Each forefinger on the drone's remote gets one button, in the slanted front face of the housing. Left and right should be the same piece.

The origin is the centre of the housing's notch; Z points out from the face as it stands at the notch's lower edge. The notch is 14.9 mm wide at the bottom, slightly narrower above, and 13.6 mm high. The wall is 1.2 mm thick and leans in by 4° upward. Behind it a switch plunger, 3.5 mm across, ends at Z −1.5, with its axis 3.2 mm above the centre. It travels 0.25 mm at 1.6 N. The switch's body begins at Z −6, and a circuit board lies 7.2 mm above the centre.

The button is fitted to the switch first, then board and upper housing come together. It must not drop out through the notch. Allow for hard, off-centre presses. 200,000 a year.

For so short a travel the plunger itself can carry the button, without hinge or spring.

It is an ABS injection moulding, 14 × 13 mm and 5.2 mm deep, or 7 mm with its boss, proud of the face by 1.5 mm with rounded edges. The back is hollowed, with walls of 1.2 mm and a 1.3 mm front. That keeps it light on the plunger and, but for the boss, clear of sink marks.

A 5.8 mm boss, 3.2 mm above the middle, has an eight-sided socket that grips the plunger. The hole narrows at Z −1.5, and this step passes the push on to the plunger's tip. Round the narrow hole the boss is 1.6 mm thick, more than the front that it stands on, so a slight sink mark must be expected on the face there; a matt texture hides it.

Flanges 1.3 mm wide on the left and right keep the button behind the wall. They are 1.15 mm thick and sit far enough back to clear the leaning wall. The shape is the same on both sides of its centreline, so one mould serves both hands. A press low on the face tilts the button until the notch guides it; that feel is to be tested.

Hard presses set the length of the boss. When the switch has clicked, the button's rim is still 2 mm from the switch's body, so the plunger takes the whole push. Say 30 N, 5 mm below the middle: that is 30 × 8.2 = 246 N mm on the socket. If it ended level with the rim, at Z −3.7, it would grip only 2.2 mm of plunger. Without help from the notch, this would put about 170 N on each end of the socket and 77 MPa in its wall, which is 1 mm thick at the socket's corners; ABS bears about 40. So the boss and its socket reach 1.8 mm further back than the rim, to Z −5.5. The grip is 4 mm long, each end takes about 92 N, and the stress is about 24 MPa. That saves the socket, not the switch: the plunger is at its end after 0.25 mm, and the boss would meet the switch's body only after 0.5 mm. A boss much closer could keep a switch with a slightly longer travel from clicking. So the switch must be one whose data sheet allows 30 N on the plunger. As the longer socket passes the tilt on to the switch, 30 N low on the face must also be tried on samples. So must pushing the button on: 4 mm of grip takes about 1.8 times the force of 2.2 mm, and the switch has to bear it.

The part in FreeCAD (millimetres):

```python
"""Shoulder button. Z points out of the housing's face, Y down."""

import math
import FreeCAD as App
import Part
from FreeCAD import Vector

DRAFT = 1
FLAT_PRESS = 0.09
SPLIT_Z = 13
KEY_PLAY = 0.3
PCB_TOP, PCB_T = 28, 1
SHOULDER_KEY_W, SHOULDER_KEY_H, SHOULDER_KEY_OUT = 14, 13, 1.5
TACT_D = 3.5
SIDE_TACT_Z = 4
SIDE_TACT_TIP = -1.5


def tan(degrees):
    return math.tan(math.radians(degrees))


def rounded_rectangle(w, h, r, z):
    """A wire centred on the Z axis, w by h with corners of radius r."""
    x, y = w / 2, h / 2
    up = Vector(0, 0, 1)
    return Part.Wire([
        Part.makeCircle(r, Vector(x - r, y - r, z), up, 0, 90),
        Part.makeLine(Vector(x - r, y, z), Vector(r - x, y, z)),
        Part.makeCircle(r, Vector(r - x, y - r, z), up, 90, 180),
        Part.makeLine(Vector(-x, y - r, z), Vector(-x, r - y, z)),
        Part.makeCircle(r, Vector(r - x, r - y, z), up, 180, 270),
        Part.makeLine(Vector(r - x, -y, z), Vector(x - r, -y, z)),
        Part.makeCircle(r, Vector(x - r, r - y, z), up, 270, 360),
        Part.makeLine(Vector(x, r - y, z), Vector(x, y - r, z)),
    ])


def drafted_block(w, h, r, z0, z1, draft=DRAFT):
    """A rounded block, w by h at z0, narrowing toward z1."""
    inset = abs(z1 - z0) * tan(draft)
    return Part.makeLoft([
        rounded_rectangle(w, h, r, z0),
        rounded_rectangle(w - 2 * inset, h - 2 * inset, r - inset, z1),
    ], True, True)


def peg(d, z0, z1, draft=DRAFT, at=(0, 0)):
    """A drafted round boss or core pin, d across at z0, narrowing toward z1."""
    h = abs(z1 - z0)
    return Part.makeCone(d / 2, d / 2 - h * tan(draft), h, Vector(*at, z0), Vector(0, 0, z1 - z0))


def crush_socket(d, z0, z1, at=(0, 0), flats=8, press=FLAT_PRESS):
    """A many-sided hole whose flats give on a round pin of diameter d."""
    r = (d - press) / 2 / math.cos(math.pi / flats)
    angles = [2 * math.pi * i / flats for i in range(flats)]
    points = [Vector(at[0] + r * math.cos(a), at[1] + r * math.sin(a), z0) for a in angles]
    return Part.Face(Part.makePolygon(points + points[:1])).extrude(Vector(0, 0, z1 - z0))


PCB_UNDER = PCB_TOP - PCB_T
SHOULDER_KEY_Z = SPLIT_Z + KEY_PLAY + SHOULDER_KEY_H / 2

back, socket = -3.7, (0, SHOULDER_KEY_Z - PCB_UNDER + SIDE_TACT_Z)
boss_end = -5.5  # past the back, for a long grip on the plunger; 0.5 mm short of the switch's body

button = drafted_block(SHOULDER_KEY_W, SHOULDER_KEY_H, 1.5, back, SHOULDER_KEY_OUT)
top_edges = [e for e in button.Edges if all(abs(v.Z - SHOULDER_KEY_OUT) < 1e-4 for v in e.Vertexes)]
button = button.makeFillet(1, top_edges)

flange = Part.Face(rounded_rectangle(SHOULDER_KEY_W + 2.6, SHOULDER_KEY_H - 4, 1, back))
button = button.fuse(flange.extrude(Vector(0, 0, 1.15))).removeSplitter()

button = button.cut(drafted_block(SHOULDER_KEY_W - 2.4, SHOULDER_KEY_H - 2.4, 0.6, back, SHOULDER_KEY_OUT - 1.3))
button = button.fuse(peg(TACT_D + 2.3, SHOULDER_KEY_OUT - 1.2, boss_end, at=socket)).removeSplitter()
button = button.cut(crush_socket(TACT_D, boss_end, SIDE_TACT_TIP, socket))  # the switch's 3.5 mm plunger
button = button.cut(peg(TACT_D - 0.8, back, SHOULDER_KEY_OUT - 1.3, at=socket))

result = button.removeSplitter()
Part.show(result)
```
